The yoke ties two guide rods and a piston rod together at the moving end of a horizontal slide, and carries a vertical slide on its front.

- Datum: the piston rod's axis on the yoke's front face; y across, z up, depth to the rear.
- Rear: two 10 mm rods at z ±28, each with an M5 thread 14 deep in its end. They must stay parallel.
- Rear, centre: piston rod with M6 thread, pushing 121 N and pulling 104 N. It may be up to 0.5 mm off line. Its nuts are 3 mm thick, on 1.6 mm washers, 12 across.
- Front: the vertical slide lies flat on the face. Its M5 screws arrive at y ±11.5, z 16 and y ±17, z -16.5, reaching 8.5 to 11.5 mm in. Two 4 mm dowels sit at y ±16, z 0, 5 mm deep.
- With the slide drawn in, a fixed cylinder nose stands 43 mm behind the datum. Leave at least 20 mm free.
- 200 a year.

Nothing may stand out of the front face, so every screw head and nut there is sunk. That sets the thickness: 5.5 mm for the rod screws' heads, 3.5 mm of web and 5 mm of rod seat make 14 mm.

The rod seats are bored in one clamping, which keeps the rods parallel. An M5 screw draws each rod against the floor of its seat.

The piston rod gets a 7 mm hole for its 6 mm thread, so it can shift 0.5 mm each way before its two nuts lock it. The front nut sits in a recess 18 across and 7 deep, which leaves a 7 mm web for the thrust. Behind the rear nut, 24 mm stays free.

The vertical slide's four screws go into threads through the full thickness, and two reamed holes take its dowels. At 43 x 78 the outline holds both rods and all the screws. The piece is milled from 6061.

The model, in OpenSCAD:

```openscad
// Yoke.

$fn = 96;

CLEARANCE = 5.5;  // M5
COUNTERBORE = 9.5;
LEAD = 0.5;  // lead-in chamfer
PRESS = 0.02;

X_CYL_ROD = 6;
AXIS_Z = 358;
X_BLOCK_H = 78;
X_ROD_D = 10;
X_RODS = [-28, 28];
X_SEAT = 5;
HEAD_SINK = 5.5;
DOWEL_D = 4;
DOWEL_L = 10;
PLATE_W = 43;
YOKE_T = 14;
// the piston rod finds its line in an oversize hole, and two nuts lock it there
COUPLING_SINK = 7;
X_COUPLING_D = 18;
FLOAT = 1;
Z_SHOULDER = 348;
Z_PLATE_T = 13;
Z_CROSS_SCREWS = [for (y = [-17, 17]) [0, y, -Z_PLATE_T / 2]];
YOKE_RISE = AXIS_Z - Z_SHOULDER;
YOKE_SCREWS = [for (y = [-11.5, 11.5]) [0, y, 26]];  // driven through the Z block's notch before the cylinder is in it
YOKE_DOWELS = [for (y = [-16, 16]) [0, y, 0]];
YOKE_THREADS = [for (p = concat(Z_CROSS_SCREWS, YOKE_SCREWS)) p - [0, 0, YOKE_RISE]];

eps = 0.01;
THROUGH = YOKE_T + eps;

// The mouths of holes in a face that looks along +x (side = 1) or -x (side = -1).
module on(side, points) {
    for (p = points)
        translate(p) rotate([0, side * 90, 0]) children();
}

module lead_in(d, size = LEAD) {
    translate([0, 0, -size])
        cylinder(h = size + eps, r1 = d / 2, r2 = d / 2 + size + eps);
}

module bored(d, depth, lead = 0) {
    translate([0, 0, -depth]) cylinder(h = depth + eps, d = d);
    if (lead > 0) lead_in(d, lead);
}

module drilled(d, depth) {
    rotate_extrude()
        polygon([[0, -depth - 0.3 * d], [d / 2, -depth], [d / 2, eps], [0, eps]]);
}

module reamed(d, depth) {
    drilled(round((d - 0.2) * 10) / 10, depth + 1);
    bored(d, depth, 0.3);
}

module counterbored(sink, through) {
    bored(CLEARANCE, through);
    bored(COUNTERBORE, sink);
}

difference() {
    translate([0, -PLATE_W / 2, -X_BLOCK_H / 2])
        cube([YOKE_T, PLATE_W, X_BLOCK_H]);

    on(1, [for (z = X_RODS) [YOKE_T, 0, z]])
        bored(X_ROD_D, X_SEAT, LEAD);
    on(-1, [for (z = X_RODS) [0, 0, z]])
        counterbored(HEAD_SINK, THROUGH);
    on(-1, [[0, 0, 0]]) {
        bored(X_COUPLING_D, COUPLING_SINK);
        bored(X_CYL_ROD + FLOAT, THROUGH);
    }
    on(-1, YOKE_THREADS)
        bored(5, THROUGH);
    on(-1, YOKE_DOWELS)
        reamed(DOWEL_D - PRESS, DOWEL_L / 2);
}
```
